Three of the six petals of a large metal daffodil come from this part, the lower of two layers. The flower surrounds the cup of a candlestick. The datum is the underside of the hub, on the stem's axis.

- Stem: a 5 mm upright rod, on which the part slides up from below and is then fixed.
- Upper layer: three more petals, turned 60°, nest in this one. The upper layer's underside starts as a funnel, rising 7 mm between radii of 4.3 and 8.3 mm, then opens at 45°. The two must seat in the funnel and stay clear of each other further out.
- Room: the carton allows 62 mm from the axis.
- The petals are bumped and dusted: 3 N on a tip must leave no bend, and no point may prick.
- Yearly need: 2,000.

One piece with three lobes needs one joint to the stem instead of three. It is laser-cut from 0.8 mm DC01 steel and dished in a simple form tool, as a petal curves two ways and can't be folded on a brake.

The hub has a 5.2 mm hole for the rod and the same steep funnel as the layer above, so the two seat there. Beyond it the bowl opens at 45°, where the same vertical offset leaves a gap of about 0.3 mm. The metal is a full ring out to 8 mm radius, which ties the lobes together.

Each lobe is nearly 34 mm wide at 27 mm radius and ends about 50 mm out, where the bowl levels off. The dished section makes it far stiffer than a flat strip, and 0.8 mm resists dents at the exposed edges. The tips are rounded to a radius of about 1.6 mm.

The model, in OpenSCAD:

```openscad
// Outer petals.

$fn = 96;

TIP_R = 1; // half a petal's width where the arc of its tip starts; the arc is blunter still, so that it doesn't prick
PLAY = 0.2;
STEM_D = 5;
HEIGHT = 250;
LOBES = 3; // two layers make six petals
PETAL_T = 0.8; // the large petals stand furthest out, and take the knocks
HOLE = STEM_D + PLAY;
HUB = 8;
LINE = [[0, 0], [4.3, 0], [8.3, 7], [47, 45.5], [62, 39]];
BENDS = [2.5, 15, 14];
EDGE = [[2, 3], [14, 11.5], [27, 16.8], [40, 11], [50, TIP_R]];
STEPS = 24; // segments in each bend, and in each span of a curved edge

function reverse(list) = [for (i = [len(list) - 1 : -1 : 0]) list[i]];
function unit(v) = v / norm(v);

// The points of a line with rounded corners, shifted to its left.
function rounded(line, bends, shift = 0) =
    let (
        last = len(line) - 1,
        normals = [for (i = [1 : last]) let (d = unit(line[i] - line[i - 1])) [-d.y, d.x]]
    )
    concat(
        [line[0] + normals[0] * shift],
        [for (i = [1 : last - 1])
            let (
                before = normals[i - 1],
                after = normals[i],
                middle = unit(before + after),
                turn = atan2(cross(before, after), before * after),
                radius = sign(turn) * bends[i - 1], // positive for a bend to the left
                center = line[i] + middle * (radius / (middle * before)),
                start = atan2(before.y, before.x)
            )
            for (k = [0 : STEPS])
                let (a = start + turn * k / STEPS)
                center - [cos(a), sin(a)] * (radius - shift)],
        [line[last] + normals[last - 1] * shift]
    );

// The slope at the start of a cubic through four points, from the lengths and directions of its chords.
function end_slope(h, s) =
    let (
        a = (s[1] - s[0]) / (h[0] + h[1]),
        b = (s[2] - s[1]) / (h[1] + h[2])
    )
    s[0] - h[0] * a + h[0] * (h[0] + h[1]) * (b - a) / (h[0] + h[1] + h[2]);

// The slopes that keep the curvature continuous, from point i - 1 to the end.
function smooth_slopes(h, s, q, end, p = 0, i = 1) =
    i == len(h) ? [q - p * end, end] :
    let (
        d = 2 * (h[i - 1] + h[i]) - h[i] * p,
        next = (3 * (h[i] * s[i - 1] + h[i - 1] * s[i]) - h[i] * q) / d,
        rest = smooth_slopes(h, s, next, end, h[i - 1] / d, i + 1)
    )
    concat([q - p * rest[0]], rest);

// The slopes of a spline at each of its points.
function slopes(points) =
    let (
        chords = [for (i = [1 : len(points) - 1]) points[i] - points[i - 1]],
        h = [for (c = chords) norm(c)],
        s = [for (c = chords) unit(c)]
    )
    smooth_slopes(h, s, end_slope(h, s), end_slope(reverse(h), reverse(s)));

// A smooth curve through the points.
function spline(points) =
    let (m = slopes(points), last = len(points) - 1)
    concat(
        [for (i = [0 : last - 1])
            let (a = points[i], b = points[i + 1], h = norm(b - a))
            for (k = [0 : STEPS - 1])
                let (u = k / STEPS, v = 1 - u)
                a * (1 + 2 * u) * v * v + b * (3 - 2 * u) * u * u
                    + (m[i] * v - m[i + 1] * u) * h * u * v],
        [points[last]]
    );

// The section of a sheet that lies on the left of a path of [radius, height].
module wall(line, bends, thickness) {
    near = rounded(line, bends);
    far = rounded(line, bends, thickness);
    polygon(concat(near, reverse(far)));
}

// The outline of a petal: two curved edges and a blunt tip.
module blade(edge) {
    left = spline(edge);
    right = [for (p = left) [p.x, -p.y]];
    end = edge[len(edge) - 1];
    slope = slopes(edge)[len(edge) - 1];
    angle = atan2(slope.x, -slope.y);
    radius = end.y / sin(angle);
    center = end.x - radius * cos(angle);
    tip = [for (k = [1 : STEPS - 1])
        let (a = angle * (1 - 2 * k / STEPS))
        [center + radius * cos(a), radius * sin(a)]];
    polygon(concat(left, tip, reverse(right)));
}

module outline() {
    difference() {
        union() {
            circle(r = HUB);
            for (i = [0 : LOBES - 1])
                rotate(i * 360 / LOBES)
                    blade(EDGE);
        }
        circle(d = HOLE);
    }
}

module layer() {
    intersection() {
        rotate_extrude($fn = 360)
            wall(LINE, BENDS, PETAL_T);
        linear_extrude(2 * HEIGHT, center = true)
            outline();
    }
}

layer();
```
